- Job: end support for one tier of a two-tier resistor bank. It stands on the cabinet floor or on the tier below, and carries the tier above.
- Datum: x from the vertical centreline, z up from the bottom, y inwards from the outer face.
- Five M8 rods pass through at x/z: -127/126, -63.5/106, 0/86, 63.5/66, 127/46.
- The next tier rests at z 152.4. M12 bolts above and below at y 21: x -101.6 and 50.8 for floor and tier, x -25.4 between tiers only, to locate within 1.5 mm.
- The bank's depth varies by a few millimetres, so the floor bolts need play along y.
- Rating plate: 3 mm rivets at x ±48.5, z 33.5. The plate at the bank's other end is this one's mirror image, and takes an M8 earth stud at -127/32.
- Live links begin at y 48.7; keep 8 mm away.
- Load about 90 N. Warm, dusty air.
- 800 a year.

The plate needs a vertical face for the rods and a horizontal one at top and bottom for the bolts. A channel gives all three from one blank: 2 mm galvanised steel, laser-cut, with two bends of 2 mm inside radius.

The flanges are 38 mm deep. That leaves 10.7 mm to live metal, against the 8 mm asked. Both carry the same holes, so the plate serves in either tier.

The slots are 22 × 14 mm with their length along y, which gives an M12 bolt 5 mm each way. They end 6 mm from the bend and 6 mm from the flange's edge. Slots can't locate one tier on another, so a 13.5 mm square hole at x -25.4 does, with 1.5 mm of play.

Rod and earth stud holes are 9 mm, rivet holes 3.2 mm. A second 9 mm hole and three small ones in the rating plate's area have no duty here. The flanges' free corners are rounded to 5 mm for handling.

The model, in build123d:

```python
"""Near plate."""

from functools import cache
from build123d import *

SHEET, BEND_R, CORNER_R = 2, 2, 5
PLATE_W, PLATE_H, FLANGE = 304.8, 152.4, 38
SLOT_XS, SLOT_Y, SLOT_L, SLOT_W = (-101.6, 50.8), 21, 22, 14  # for M12 or 1/2 inch bolts: tier to tier, and to the cabinet
SQUARE_X, SQUARE = -25.4, 13.5  # a tier bolt through it sets the tiers to each other within 1.5
SPARE_HOLES = [(-127, 32), (127, 122)]  # the earth stud sits in the first of the lower far plate
NAME_Z = 33.5
RIVET_XS = (-48.5, 48.5)
SMALL_HOLE_X, LABEL_HOLES = 17, [(-35.5, 41), (35.5, 41)]
RIVET_HOLE = 3.2
M5_HOLE = 5.5
M8_HOLE = 9
RODS = 5
ROD_ACROSS = 63.5
ROD_DROP = 20
ROD_Z = 86


def web_holes():
    """x, z and diameter of each hole in a plate's face."""
    rods = [(k * ROD_ACROSS, ROD_Z - k * ROD_DROP) for k in range(-(RODS // 2), RODS // 2 + 1)]
    return ([(*at, M8_HOLE) for at in rods + SPARE_HOLES] + [(*at, M5_HOLE) for at in LABEL_HOLES]
            + [(x, NAME_Z, RIVET_HOLE) for x in (*RIVET_XS, SMALL_HOLE_X)])


@cache
def make_near_plate():
    with BuildPart() as plate:
        with BuildSketch(Plane.YZ):
            with Locations((FLANGE, PLATE_H / 2)):
                RectangleRounded(2 * FLANGE, PLATE_H, BEND_R + SHEET)
                RectangleRounded(2 * (FLANGE - SHEET), PLATE_H - 2 * SHEET, BEND_R, mode=Mode.SUBTRACT)
        extrude(amount=PLATE_W, both=True)
        with BuildSketch():
            RectangleRounded(PLATE_W, 2 * FLANGE, CORNER_R)
            with Locations([(x, SLOT_Y) for x in SLOT_XS]):
                SlotOverall(SLOT_L, SLOT_W, rotation=90, mode=Mode.SUBTRACT)
            with Locations((SQUARE_X, SLOT_Y)):
                Rectangle(SQUARE, SQUARE, mode=Mode.SUBTRACT)
        extrude(amount=PLATE_H, mode=Mode.INTERSECT)
        with BuildSketch(Plane.XZ):
            for x, z, d in web_holes():
                with Locations((x, z)):
                    Circle(d / 2)
        extrude(amount=-SHEET, mode=Mode.SUBTRACT)
    return plate.part


result = make_near_plate()
```
